- Cylinder wall for a 100 mm air piston with 121 mm of travel, in a unit that one person lifts.
- Heights from the lower end: it stands on a block, round a spigot Ø99.94 x 2.5. The cap's seat is at 136.5, in a recess Ø108.2 x 2.5.
- Each end face closes on a 1.5 mm O-ring in a groove from Ø102.5 to Ø106.5.
- The piston goes in from above. Its rubber seal works between 9 and 134.1 mm.
- Four Ø8 tie bolts stand outside, on an 84 mm square.
- Air up to 6.9 bar, slightly oily; a million cycles between seal changes.
- 1,500 pieces a year.

Pressure hardly matters here: 0.69 x 100 / (2 x 4) is under 9 MPa. The wall is set by the end seals. Each face has to cover a groove out to 106.5 mm and still enter a 108.2 mm recess, so I take drawn 6063 tube of 107.95 mm, a stock inch size. It clears the tie bolts by 1.4 mm.

The tube is faced to 136.5 mm, chamfered, honed to 100 mm and clear anodised for the running seal. It needs soft jaws, as the wall is only 4 mm.

The upper mouth has a lead-in 2 mm long at 20°, because the piston's seal is pushed in there. It opens the bore to about 101.5 mm, which leaves a flat land of 0.5 mm inside the O-ring groove, and it starts 0.4 mm above the seal's highest place. The lower mouth only has to slip over the spigot, so a 0.5 mm chamfer does.

The part in build123d (millimetres):

```python
"""Air barrel."""

import math
from build123d import *

AIR_BORE = 100
EDGE = 0.5
RAMP_L, RAMP_ANGLE = 2, 20  # on each edge that a seal is pushed over
RAMP = RAMP_L * math.tan(math.radians(RAMP_ANGLE))
SPIGOT_H = 2.5
FLANGE_T = 24
HOUSING_H = 19.5
OIL_BARREL_L = 63.5
BARREL_SINK = 8
ROD_OUT = 11.5
BOLT_SET = 23
BLOCK_H = 55
HEIGHT = 321
AIR_OD = 107.95
CAP_T = 33
FLANGE_Z = ROD_OUT + BOLT_SET
HOUSING_Z = FLANGE_Z + FLANGE_T
OIL_BARREL_Z = HOUSING_Z + HOUSING_H
OIL_PISTON_Z = OIL_BARREL_Z + OIL_BARREL_L
BLOCK_Z = OIL_PISTON_Z - BARREL_SINK
AIR_BARREL_Z = BLOCK_Z + BLOCK_H
CAP_Z = FLANGE_Z + HEIGHT - CAP_T
AIR_BARREL_L = CAP_Z + SPIGOT_H - AIR_BARREL_Z
UP, DOWN = (Align.CENTER, Align.CENTER, Align.MIN), (Align.CENTER, Align.CENTER, Align.MAX)
Z = Vector(0, 0, 1)


def facing(point, way):
    """A place whose z axis points along way."""
    return Plane(origin=point, z_dir=way).location


def disc(d, z, h, mode=Mode.ADD):
    with Locations((0, 0, z)):
        Cylinder(d / 2, h, align=UP, mode=mode)


def bevel(size, *rims):
    """Chamfers the round edges given as (diameter, height)."""
    circles = edges().filter_by(GeomType.CIRCLE)
    chamfer([e for e in circles for d, z in rims if abs(e.radius - d / 2) < 1e-3 and (e.arc_center - Z * z).length < 1e-3], size)


def ramp(d, z, way):
    """The lead-in for a seal at the mouth of a bore that opens along way."""
    with Locations(facing((0, 0, z), way)):
        Cone(d / 2, d / 2 + RAMP, RAMP_L, align=DOWN, mode=Mode.SUBTRACT)


with BuildPart() as barrel:
    disc(AIR_OD, 0, AIR_BARREL_L)
    Hole(AIR_BORE / 2)
    bevel(EDGE, (AIR_BORE, 0))
    ramp(AIR_BORE, AIR_BARREL_L, Z)

result = barrel.part
```
